Pivot pin between two arms of a demolition robot. It must turn in the inner arm's bushes and stay fixed in the outer arm's fork, or it will wear the fork out.

Measure from the middle of the joint. The bushes are bronze, 40 mm bore, and bear from 28 to 54 mm out on each side. The fork's cheeks reach from 57 to 72 mm, with 40 mm holes. At each end we use our standard lock: a slit sleeve 12 mm long and 40 mm outside, whose wall grows from 1 mm at its inner end to 3 mm at its outer end. A cap with a central M10 bolt, reaching about 19 mm below the cap, pushes the sleeve inward.

Load is 100 kN across the pin, with hammering from a breaker. Grease and grit are present. 150 a year.

Bending sizes it. Each side passes 50 kN from the bush's middle at 41 mm to the sleeve's middle at 66.5: 50 × 25.5 = 1,275 N m. A solid 40 mm section has a modulus of 6,283 mm³, which gives 203 MPa. With hammering on top I want hardened and tempered 42CrMo4, turned, then hardened and ground where it runs in the bronze.

The diameter is 39.95 mm, so it slides through bushes and fork. Each end is a cone that matches the sleeve, from 38.3 down to 34.5 mm. The bolt drives the sleeve up the cone, and the sleeve spreads into the cheek.

The pin is 142 mm long, 1 mm short of the fork on each side. The cap can therefore travel as it tightens and doesn't land on the pin first. The M10 threads are 22 mm deep and end outside the most heavily bent length.

The part in CadQuery (millimetres):

```python
"""Wide main pin."""

import cadquery as cq

PLATE = 8
BOSS_T = 7
WIDE_GAP = 114
MAIN_PIN_D = 40
PIN_PLAY = 0.05
PIN_THREAD = (10, 22)
SLEEVE_L = 12
SLEEVE_WALLS = (1, 3)
SLEEVE_PROUD = 0.5
CAP_GAP = 1.5
PITCH = {3: 0.5, 4: 0.7, 5: 0.8, 6: 1, 8: 1.25, 10: 1.5, 12: 1.75, 20: 1.5, 24: 1.5, 27: 1.5}  # from M20 up they are fine threads


def turned(*corners):
    """Revolves a profile of (radius, z) about the z axis."""
    return cq.Workplane("XZ").polyline(corners).close().revolve(360, (0, 0), (0, 1))


def tapped_hole(d, mouth, way, depth):
    """A blind tapped hole on the z axis: the thread, and the tapping drill's run-out and point."""
    core, floor = (d - PITCH[d]) / 2, depth + 3 * PITCH[d]
    return turned(*((r, mouth + way * z) for r, z in ((0, 0), (d / 2, 0), (d / 2, depth), (core, depth), (core, floor), (0, floor + 0.6 * core))))


d = MAIN_PIN_D
length = WIDE_GAP + 2 * (PLATE + BOSS_T) + 2 * (SLEEVE_PROUD - CAP_GAP)

half, slope = length / 2, (SLEEVE_WALLS[1] - SLEEVE_WALLS[0]) / SLEEVE_L
tip = d / 2 - SLEEVE_WALLS[1] + CAP_GAP * slope
upper = [((d - PIN_PLAY) / 2, half - SLEEVE_L), (tip + (SLEEVE_L - 0.5) * slope, half - SLEEVE_L + 0.5), (tip, half), (0, half)]

result = (
    turned(*((r, -z) for r, z in upper[::-1]), *upper)
    .cut(tapped_hole(PIN_THREAD[0], -half, 1, PIN_THREAD[1]))
    .cut(tapped_hole(PIN_THREAD[0], half, -1, PIN_THREAD[1]))
)
```
